In a small three-stage gearbox, used four times in a floor-cleaning robot, this piece passes torque from the first stage to the output. Datum: motor axis at x = 0, outside of the case floor at z = 0.

- Turns on a fixed steel pin, 2 mm, at x = 36.
- Driven by a 12-tooth pinion at x = 18, teeth from z = 5.2 to 9.6.
- Drives a 48-tooth gear at x = 54, teeth from z = 9.2 to 13.3.
- All teeth: module 0.6, 20°; pinions shifted +0.35, large gears -0.35. Each stage reduces 4:1.
- Bosses round the pin end at z = 5.65 and 13.35.
- The case leaves a radius of 15.3 mm.
- The output turns at x = 54 in a bronze bush, 8 mm across, top at z = 5.7. Above the bush its shaft is up to 6 mm across, which leaves a radius of 15.0 mm.
- Output torque 0.8 N m when jammed; up to 680 rpm here.
- No relubrication.
- 240,000 a year.

A jam sets the material. 0.8 N m at the output's 14.4 mm pitch radius is 56 N on this pinion, over 4 mm of tooth: about 70 MPa at the root. Acetal yields near 65, so I choose metal.

Cutting it from bar is awkward, because the 12-tooth pinion starts right at the face of the 48-tooth wheel and leaves a hob no run-out. Pressing and sintering forms both levels in one stroke, and 240,000 a year pays for the die. Every side wall runs along the axis, as the press wants, but for a low step under the wheel.

The wheel is 3 mm thick at its hub and the pinion 4.4 mm long. Together they fill the space between the bosses with 0.15 mm of play at each end. But the output's bush reaches 0.8 mm under the wheel's rim, and its top is 0.05 mm higher than the lower boss: with a flat underside, the teeth would rub on the bush before the hub met its boss. So the wheel's underside is set back by 0.3 mm outside a hub of 6 mm, a step that the punch's face can form, with 5° of draft to release it; at its lowest the rim clears the bush by 0.25 mm. The wheel's teeth are 2.7 mm wide, and the driving pinion still covers them all. The bore is 2.12 mm over its full 7.4 mm length. The pores are filled with oil, so the gear is its own bearing and needs no bush.

CAD program (build123d, mm):

```python
"""Second gear. Sintered, since its pinion bears 56 N when a wheel jams; its pores are filled with oil, so that it is its own bearing. The program's origin, on the bore's axis in the hub's lower face, lies at x = 36, z = 5.8 in the gearbox."""

import math
from build123d import *

def polar(radius, angle, about=(0, 0)):
    return (about[0] + radius * math.cos(math.radians(angle)), about[1] + radius * math.sin(math.radians(angle)))


DRAFT = 1
MODULE, PRESSURE_ANGLE, SHIFT, BACKLASH = 0.6, 20, 0.35, 0.1
PINION = 12
WHEEL_TEETH = 48
SUB = Mode.SUBTRACT
PLANES = {"z": (Plane.XY, 1), "y": (Plane.XZ, -1), "x": (Plane.YZ, 1)}


def discs(d, spots=((0, 0),)):
    with BuildSketch() as sketch:
        with Locations(*spots):
            Circle(d / 2)
    return sketch.sketch


def rings(outer, inner, spots=((0, 0),)):
    return discs(outer, spots) - discs(inner, spots)


def pulled(sketch, start, end, draft=DRAFT, axis="z"):
    """The sketch drawn along an axis, widest at start. Along y its coordinates are x, z; along x they are y, z."""
    plane, sign = PLANES[axis]
    base = plane.offset(sign * start)
    way = plane.z_dir * sign * (end - start)
    solids = [Solid.extrude(base * face, way) for face in sketch.faces()]
    if draft:
        neutral = Plane(base.origin, z_dir=way.normalized())
        solids = [s.draft([f for f in s.faces() if abs(f.normal_at().dot(neutral.z_dir)) < 0.5], neutral, draft) for s in solids]
    return Part(solids)


def pad(sketch, start, end, draft=DRAFT, axis="z"):
    add(pulled(sketch, start, end, draft, axis))


def pocket(sketch, mouth, floor, draft=DRAFT, axis="z"):
    add(pulled(sketch, mouth, floor, draft, axis), mode=SUB)


def plate(sketch, start, end, axis="z"):
    pad(sketch, start, end, 0, axis)


def pierce(sketch, start, end, axis="z"):
    pocket(sketch, start, end, 0, axis)


def teeth(count, shift=0, phase=0, span=None):
    """An involute spur gear with a tooth at the angle phase; span gives only the teeth between two angles."""
    pitch, angle = MODULE * count / 2, math.radians(PRESSURE_ANGLE)
    base, tip, root = pitch * math.cos(angle), pitch + MODULE * (1 + shift), pitch - MODULE * (1.25 - shift)
    involute = lambda a: math.tan(a) - a
    half = lambda r: math.degrees((math.pi / 2 + 2 * shift * math.tan(angle)) / count - BACKLASH / (4 * pitch) + involute(angle) - involute(math.acos(base / max(r, base))))
    low, step = max(base, root), 360 / count
    middles = [phase + k * step for k in range(-count, count) if (span[0] <= phase + k * step <= span[1] if span else k >= 0)]
    edges = []
    for middle in middles:
        for side in (-1, 1):
            edges.append(Edge.make_three_point_arc(*[polar(r, middle + side * half(r)) for r in (low, 0.55 * low + 0.45 * tip, tip)]))
            if low > root:
                edges.append(Edge.make_line(polar(root, middle + side * half(low)), polar(low, middle + side * half(low))))
        edges.append(Edge.make_line(polar(tip, middle - half(tip)), polar(tip, middle + half(tip))))
        if not span or middle != middles[-1]:
            edges.append(Edge.make_line(polar(root, middle + half(low)), polar(root, middle + step - half(low))))
    if span:
        edges += [Edge.make_line((0, 0), polar(root, a)) for a in (middles[0] - half(low), middles[-1] + half(low))]
    face = Face(Wire.combine(edges)[0])
    return Sketch([face if face.normal_at().Z > 0 else -face])


HALF_PITCH = 180 / WHEEL_TEETH
pinion = PINION
dish = 0
HUB_D, SET_BACK = 6, 0.3  # outside its hub the wheel's underside is set back, clear of the output's bush

with BuildPart() as gear:
    plate(teeth(WHEEL_TEETH, -SHIFT, HALF_PITCH), SET_BACK, 3)
    pad(discs(HUB_D), SET_BACK, 0, 5)  # formed by the punch's face, so it has draft
    plate(teeth(pinion, SHIFT), 3, 7.4)
    if dish:
        pocket(discs(24), 0, dish, 5)
    if pinion > PINION:
        pocket(rings(MODULE * pinion - 4, 5.4), 7.4, 3, 2)
    pierce(discs(2.12), 0, 7.4)

result = gear.part
```
